A vertical tool shaft turns in two 6002 bearings (15 x 32 x 9 mm), and this part, 400 a year, holds them on a flat slide 35 mm behind the shaft's axis. Heights count from its underside: the bearings fill 3 to 12 and 62 to 71 mm, an 18 mm shaft collar enters from below, and a motor plate rests at 74 mm on four M3 screws in a 29 mm square; the slide has M4 threads 23 mm either side at 17 and 65 mm, and 4 mm pins 11 mm left at 10 mm and 11 mm right at 50 mm. A 42.3 mm square motor hangs beside it from 26 mm up, its axis 44.2 mm to the right, and a stall puts 125 N sideways on the needle, 273 mm below the lower bearing's middle.

The long lever makes alignment the main concern: 125 N at the needle becomes about 700 N at the lower bearing. Both seats therefore share one 32.02 mm bore, cut in a single pass from the top and ending on a 3 mm lip. The lip's 28 mm opening clears the collar and carries the outer ring. The 0.02 mm of play is for retaining compound.

I mill the part from a 6061 block. The body is 38 mm wide, which leaves 3 mm of wall at the bore's sides and 4 mm of air to the motor. Its corners have room for the M3 threads.

At the back it widens to a flange of 54 x 8 mm for the M4 screws, whose heads stay behind the motor. One pin enters a reamed hole and the other a slot, so the housing returns to the same place after service.

CAD program (CadQuery, mm):

```python
"""R housing."""

import math
import cadquery as cq

SIDES = (-1, 1)
LEAD_IN = 0.5
SHAFT_REACH = 35
HOUSING_W, HOUSING_H, FLANGE_W, FLANGE_T, LIP_H, LIP_D = 38, 74, 54, 8, 3, 28
BEARING_D = 32
BEARING_SEAT = BEARING_D + 0.02  # retaining compound fills the gap, and sets with the bearings preloaded
PITCH = {3: 0.5, 4: 0.7, 5: 0.8, 6: 1.0}
CLEARANCE = {3: 3.4, 4: 4.5, 5: 5.5, 6: 6.6}
DOWEL_D = 4
DOWEL_L = 12
DOWEL_FIT = 0.02
DOWEL_FREE = DOWEL_D + DOWEL_FIT
DOWEL_DEPTH, DOWEL_SLOT = DOWEL_L / 2 + 2, (DOWEL_D + 1.2, DOWEL_D + 2 * DOWEL_FIT)  # the slot takes the second pin of each pair

HOUSING_SCREWS = [(s * 23, z) for s in SIDES for z in (17, 65)]
HOUSING_DOWELS = [(s * 11, z) for s, z in zip(SIDES, (10, 50))]
R_PLATE_SCREW_D, R_PLATE_SCREW_L, R_PLATE_GRIP, R_PLATE_PITCH = 3, 10, 2.8, 29


def tap_holes(d, length, grip):
    """Tapped holes, blind with room for the tap."""
    pitch = PITCH[d]
    thread = math.ceil(2 * (length - grip + 1.5 * pitch)) / 2
    mouths = cq.Workplane("XY", origin=(0, 0, HOUSING_H)).rarray(R_PLATE_PITCH, R_PLATE_PITCH, 2, 2)
    return mouths.circle(d / 2).extrude(-thread, combine=False).union(
        mouths.circle((d - pitch) / 2).extrude(-(thread + 2 * pitch), combine=False)
    )


body = (
    cq.Workplane("XY", origin=(0, -HOUSING_W / 2, 0))
    .box(HOUSING_W, HOUSING_W / 2 + SHAFT_REACH, HOUSING_H, centered=(True, False, False))
)
flange = (
    cq.Workplane("XY", origin=(0, SHAFT_REACH - FLANGE_T, 0))
    .box(FLANGE_W, FLANGE_T, HOUSING_H, centered=(True, False, False))
)

seat = BEARING_SEAT / 2
bore = (
    cq.Workplane("XZ")
    .polyline([
        (0, 0),
        (LIP_D / 2, 0),
        (LIP_D / 2, LIP_H),
        (seat, LIP_H),
        (seat, HOUSING_H - LEAD_IN),
        (seat + LEAD_IN, HOUSING_H),
        (0, HOUSING_H),
    ])
    .close()
    .revolve(360, (0, 0, 0), (0, 1, 0))
)

back = cq.Workplane("XZ", origin=(0, SHAFT_REACH, 0))
screw_holes = back.pushPoints(HOUSING_SCREWS).circle(CLEARANCE[4] / 2).extrude(FLANGE_T)

# A reamed hole and a slot, so that the pins' pitch is free.
(x1, z1), (x2, z2) = HOUSING_DOWELS
dowel_hole = back.pushPoints([(x1, z1)]).circle(DOWEL_FREE / 2).extrude(DOWEL_DEPTH)
dowel_slot = (
    back.pushPoints([(x2, z2)])
    .slot2D(*DOWEL_SLOT, math.degrees(math.atan2(z2 - z1, x2 - x1)))
    .extrude(DOWEL_DEPTH)
)

result = (
    body.union(flange)
    .cut(bore)
    .cut(screw_holes)
    .cut(dowel_hole)
    .cut(dowel_slot)
    .cut(tap_holes(R_PLATE_SCREW_D, R_PLATE_SCREW_L, R_PLATE_GRIP))
)
```
